On each side of a travelling gantry a ball bearing runs under the track and holds the carriage down. Design the piece that carries its axle and lets a fitter set the bearing to the track.

It lies on the outside of a steel side plate. Datum is a line on that plate, with two M10 threads 22 and 84 mm above it. The axle's M16 thread goes in 38.5 mm below, straight under them, and must adjust by 5 mm up or down. The bearing's middle is 24 mm behind your inner face. If the drive stalls against the end buffer, the track pulls on it with about 4 kN.

The lower edge also triggers a 12 mm switch 82 mm below datum, its axis 6 mm out from the plate's outer face, with a range of 4 mm; the switch is reset after the roller. Bolt heads and washers add 8.4 mm, and everything must stay within 22 mm of the plate. 120 a year.

A flat tab with one slot gives the adjustment. It is laser-cut from 12 mm S235 and painted. With the bolts' 8.4 mm it stands 20.4 mm off the plate, inside the 22 mm.

One 11 mm slot takes both M10 bolts and allows 6 mm either way. The bolts are in line with the axle, so the tab can't swing. Each must hold 2 kN by friction, which at 0.15 takes 13 kN of tension, well within an M10.

The bearing pulls off-centre: 4 kN x 30 mm to the tab's middle is 120 N m. The weakest section is across the tapped M16 hole, where 66 of the 82 mm width are left. There it gives 76 MPa.

The lower edge is straight and ends 80 mm below datum, 2 mm from the switch. Its 12 mm thickness covers the switch's full face. The upper corners are rounded to 32 mm.

CAD program (CadQuery, mm):

```python
"""Roller tab."""

import cadquery as cq

CLEAR = {4: 4.5, 5: 5.5, 6: 6.6, 8: 9, 10: 11, 12: 13.5, 16: 17.5}  # ISO 273 medium
BEAM_TOP = -15
BEARING_6204 = (20, 28.6, 47, 14)
TAB_W = 82
TAB_T = 12
TAB_N = (-80, 120)
TAB_BOLTS = (22, 84)
ROLLER_N = BEAM_TOP - BEARING_6204[2] / 2

result = (
    cq.Workplane("XY")
    .center(0, sum(TAB_N) / 2)
    .box(TAB_W, TAB_N[1] - TAB_N[0], TAB_T, centered=(True, True, False))
    .edges("|Z and >Y")
    .fillet(32)
    .faces(">Z")
    .workplane(origin=(0, 0, 0))
    .pushPoints([(0, sum(TAB_BOLTS) / 2)])
    .slot2D(TAB_BOLTS[1] - TAB_BOLTS[0] + 2 * 6 + CLEAR[10], CLEAR[10], 90)
    .cutThruAll()
    .faces(">Z")
    .workplane(origin=(0, 0, 0))
    .pushPoints([(0, ROLLER_N)])
    .hole(16)
)
```
